The camera head of our crawler rolls about a fixed spindle. This part closes the front of the rolling neck, and holds the front bearing and the roll motor. Zero is the neck's front face; distances run forward.

The neck's face is a ring from 46 to 72 mm across, which can be tapped except beside the pinion. Bearing: 20 x 32 x 7, at 9 to 16. A gear's hub, 27 mm across, comes through the middle up to the bearing. That gear and the motor's pinion end 2 mm behind the face, and mesh at a centre distance of 27.2 mm. The motor is 17 mm across and lies forward of its face, which is at 2; its shaft points back. It has a 5 mm boss 1 mm high, and two M2 threads, 4 deep, 5.5 mm either side of its axis. The fork outside is bored 72 mm. A knock puts 330 N on the bearing. Inside it is dry. 200 a year.

Bearing and motor both belong in one piece, since the distance between them is the gears' centre distance. Aluminium is light at the end of the arm, and the form is round, so I turn it and mill only the motor's seat.

A 45.98 mm pilot, 1.5 mm long, centres the part in the neck and carries the bearing's 330 N, so the screws take no shear from it. The flange is 71 mm across and 5 mm thick, with four M3 screws on a 41 mm square, well clear of the pinion. A 36.5 mm hub reaches forward to the bearing's seat, with 2.25 mm of wall round it. The 28 mm bore lets the gear's hub through with 0.5 mm all round.

The motor lies in a 17.5 mm slot, open to the rim, with a 2 mm floor. Countersunk M2 x 5 screws from behind then get 3 mm of thread, and their heads stay flush beside the pinion.

The part in FreeCAD (millimetres):

```python
"""Roll motor plate. The neck's cap, which holds the front roll bearing and the roll motor; z runs forward from the neck's end"""

import FreeCAD as App
import Part
from FreeCAD import Vector

UP = Vector(0, 0, 1)
SIDES = (1, -1)
C3 = -0.3
C5 = -0.5
CLEAR = {2: 2.4, 3: 3.4, 4: 4.5, 5: 5.5, 6: 6.6}  # ISO 273
SINK = {2: 4.5, 3: 6.75, 4: 9, 5: 11.25}  # for ISO 10642 heads
BEARINGS = {"6804": (20, 32, 7, 23.8), "6801": (12, 21, 5, 14.9), "6902": (15, 28, 7, 19.2), "6201": (12, 32, 10, 18.4), "6001": (12, 28, 8, 17.1), "608": (8, 22, 7, 12.5)}
TIGHT = 0.01
BEARING_SEAT = BEARINGS["6804"][1] - TIGHT
SEAL_ROOM = 9.5
NECK_X = 231.5
NECK_X1 = 261
NECK_D = 72
ROLL_BEARING_XS = (NECK_X + SEAL_ROOM, 270)
GEAR_ROOM_D = 46
ROLL_FLANGE_T = 5
HEAD_MOTOR_D = 17
FINE = 0.8
SMALL_TEETH = 17
ROLL_TEETH = 51
ROLL_MOTOR_Y = FINE * (SMALL_TEETH + ROLL_TEETH) / 2
PLATE_T = 2
HEAD_MOTOR_BOLT = 5.5
ROLL_SCREWS = [(a * 20.5, b * 20.5) for a in SIDES for b in SIDES]


def turned(profile):
    """Revolves a closed profile of (diameter, z, corner) about z; a negative corner is a chamfer."""
    points = [Vector(p[0] / 2, 0, p[1]) for p in profile]
    corners = []
    for i, p in enumerate(points):
        if len(profile[i]) > 2:
            size = -profile[i][2]
            before = (points[i - 1] - p).normalize()
            after = (points[(i + 1) % len(points)] - p).normalize()
            corners += [p + before * size, p + after * size]
        else:
            corners.append(p)
    section = Part.Face(Part.makePolygon(corners + corners[:1]))
    return section.revolve(Vector(0, 0, 0), UP, 360)


def holes(points, d, depth, sink=0):
    """Drills for holes up from z = 0; sink: diameter of a 90 degree countersink."""
    drills = []
    for x, y in points:
        if sink:
            h = (sink - d) / 2
            head = Part.makeCone(sink / 2, d / 2, h, Vector(x, y, 0))
            drills.append(head.fuse(Part.makeCylinder(d / 2, depth - h, Vector(x, y, h))))
        else:
            drills.append(Part.makeCylinder(d / 2, depth, Vector(x, y, 0)))
    return drills


def rim_slot(width, z):
    """Room for the roll motor, open to the rim."""
    r = width / 2
    end = NECK_D / 2 + width
    a, b = Vector(ROLL_MOTOR_Y, r, z), Vector(ROLL_MOTOR_Y, -r, z)
    arc = Part.Arc(a, Vector(ROLL_MOTOR_Y - r, 0, z), b).toShape()
    sides = Part.makePolygon([b, Vector(end, -r, z), Vector(end, r, z), a])
    return Part.Face(Part.Wire([arc] + sides.Edges))


seat = ROLL_BEARING_XS[1] - NECK_X1
plate = turned([(28, -1.5), (GEAR_ROOM_D - 0.02, -1.5, C3), (GEAR_ROOM_D - 0.02, 0), (NECK_D - 1, 0, C3), (NECK_D - 1, ROLL_FLANGE_T, C5), (36.5, ROLL_FLANGE_T), (36.5, seat + 7, C5),
                (BEARING_SEAT, seat + 7, C3), (BEARING_SEAT, seat), (28, seat)])
plate = plate.cut(rim_slot(HEAD_MOTOR_D + 0.5, PLATE_T).extrude(UP * ROLL_FLANGE_T))

drills = holes([(ROLL_MOTOR_Y, 0)], 5.2, PLATE_T + 0.3)
drills += holes([(ROLL_MOTOR_Y, s * HEAD_MOTOR_BOLT) for s in SIDES], CLEAR[2], PLATE_T + 0.3, sink=SINK[2])
drills += holes(ROLL_SCREWS, CLEAR[3], ROLL_FLANGE_T + 0.3)
for drill in drills:
    plate = plate.cut(drill)

result = plate.removeSplitter()
Part.show(result)
```
